- Presses a stack of four hard disks onto the motor's hub with 1400 N.
- Hub: a nose threaded M10 × 0.5, ending 1.9 mm above the washer that covers the first disk.
- Washer: 25.1 mm bore, 29 mm outside, flat, keyed to the hub. Ring spacers of 29 mm outside diameter lie between the disks below.
- Tightened to about 4 N m by a collet that grips the outside; the hub is held by a spanner in its nose.
- It must also hold a springy ring of 0.6 mm wire, added after a test spin to trim the balance.
- The drive's cover is 3.2 mm above the washer, and lower over the middle 13 mm.
- 15,000 rpm, clean air, one per drive, 1,000,000 a year.

Force should enter the stack over the spacers, so only a ring from 26 to 29 mm diameter bears. The middle is relieved by 0.2 mm and acts as a spring washer.

Between thread and ring the force has a lever of 8.75 mm, a moment of 12,250 N mm. In a plate 1.8 mm thick that gives about 680 MPa at the bore. Annealed stainless would yield, so I use 420, hardened. The centre then sinks about 0.17 mm, which the relief just allows.

It is turned in two chuckings: bearing face and thread share the first, which keeps them square. The face is ground after hardening. A lip stands 0.7 mm above the plate, undercut from 26.2 mm at its mouth to 27.6 mm at its root, and the wire ring springs out beneath it. Total height is 2.7 mm, inside the room under the cover.

The part in CadQuery (millimetres):

```python
"""Disk clamp. A collet on its rim screws it onto the hub's nose with 4 N m; it bears over the spacers with 1400 N. Its undercut lip holds the balance ring."""

import cadquery as cq

CLAMP_THREAD = (10, 0.5)
SPACER_D = 29
CLAMP_H, CLAMP_RELIEF_D, CLAMP_RELIEF, LIP_H, LIP_D, LIP_ROOT_D = 2, 26, 0.2, 0.7, 26.2, 27.6


def turned(profile):
    """A profile of (radius, z) turned about z."""
    return cq.Workplane("XZ").polyline(profile).close().revolve(360, (0, 0, 0), (0, 1, 0))


bore, rim, relief, top = CLAMP_THREAD[0] / 2, SPACER_D / 2, CLAMP_RELIEF_D / 2, CLAMP_H + LIP_H

result = turned([(bore, CLAMP_RELIEF), (relief - CLAMP_RELIEF, CLAMP_RELIEF), (relief, 0), (rim, 0), (rim, top), (LIP_D / 2, top), (LIP_ROOT_D / 2, CLAMP_H), (bore, CLAMP_H)])
```
